One end of a three-phase switch, 200 of which are built a year, hangs from the wall of a sealed, dry SF6 tank by this part, which also carries the end of the switch's rocking shaft. From the shaft's axis, the tank wall is 274 mm in front; two welded blocks on it have M8 threads 258 mm in front, one 55 mm below the axis and one 115 mm above; and the switch's resin base, 30 mm high and 120 mm wide, ends against the part with M8 threads 60 and 140 mm in front and 115 mm up. The shaft has a 13.94 mm journal 10 mm long behind a 44 mm shoulder and rocks through 44° with up to 430 N on it, and 40 mm is free on the outer side.

Everything that this part joins lies in one plane, so a flat plate does it: S235, 8 mm thick, laser-cut and zinc-plated. The gas is dry, so zinc is enough.

The shaft runs directly in a reamed 14 mm hole, with 0.06 mm of clearance. Over 8 mm of thickness, 430 N gives 430 / (14 × 8) = 3.8 MPa, low enough for a shaft that only rocks now and then to need no separate bush.

Four 9 mm holes take M8 bolts, two into the wall blocks and two into the base. The shaft's load hangs 258 mm from the wall bolts, which stand 170 mm apart, so each sees 430 × 258 / 170 = 650 N from that moment.

The plate is 331 × 214 mm. Its front edge stops 3 mm short of the tank wall, so that the blocks alone locate it. Its top edge is 4 mm above the base, whose whole end it covers. The upper rear corner is cut off at a slant.

CAD program (build123d, mm):

```python
"""Switch end plate. About the shaft."""

from build123d import *

TANK_Y = 370
WALL = 6
INNER_Y = TANK_Y - WALL
JOURNAL_D = 14
POLE_Y = -190
MOUNT_Y = -348
ROCKER_ARM = 100
ROCKER_AT = (POLE_Y + ROCKER_ARM, 500)
HOUSING_T = 8
HOUSING_MOUNT_Z = (445, 615)
BASE_Z = (600, 630)
BASE_BOLTS = (-40, 40)
OPERATOR_H = 160
CUT = Mode.SUBTRACT
ACROSS = {"x": (Plane.YZ, 1), "y": (Plane.XZ, -1), "z": (Plane.XY, 1)}


def slab(sketch, axis, span, mode=Mode.ADD):
    """A sketch extruded along an axis over a span. It is drawn in (y, z), (x, z) or (x, y)."""
    plane, sign = ACROSS[axis]
    extrude(plane.offset(sign * min(span)) * sketch, abs(span[1] - span[0]), dir=plane.z_dir * sign, mode=mode)


def boss(d, axis, span, centres=((0, 0),), mode=Mode.ADD):
    with BuildSketch() as circles:
        with Locations(*centres):
            Circle(d / 2)
    slab(circles.sketch, axis, span, mode)


def drill(d, axis, span, centres=((0, 0),)):
    boss(d, axis, span, centres, CUT)


def outline(points, r=0):
    with BuildSketch() as shape:
        with BuildLine():
            Polyline(*points, close=True)
        make_face()
        if r:
            fillet(shape.vertices(), r)
    return shape.sketch


span, (y, z) = (0, HOUSING_T), ROCKER_AT
with BuildPart() as plate:
    slab(outline([(3 - INNER_Y - y, -OPERATOR_H / 2), (60, -OPERATOR_H / 2), (60, OPERATOR_H / 2), (-10, BASE_Z[1] + 4 - z), (3 - INNER_Y - y, BASE_Z[1] + 4 - z)], 10), "x", span)
    drill(JOURNAL_D, "x", span)
    drill(9, "x", span, [(MOUNT_Y - y, h - z) for h in HOUSING_MOUNT_Z] + [(u - ROCKER_ARM, sum(BASE_Z) / 2 - z) for u in BASE_BOLTS])

result = plate.part
```
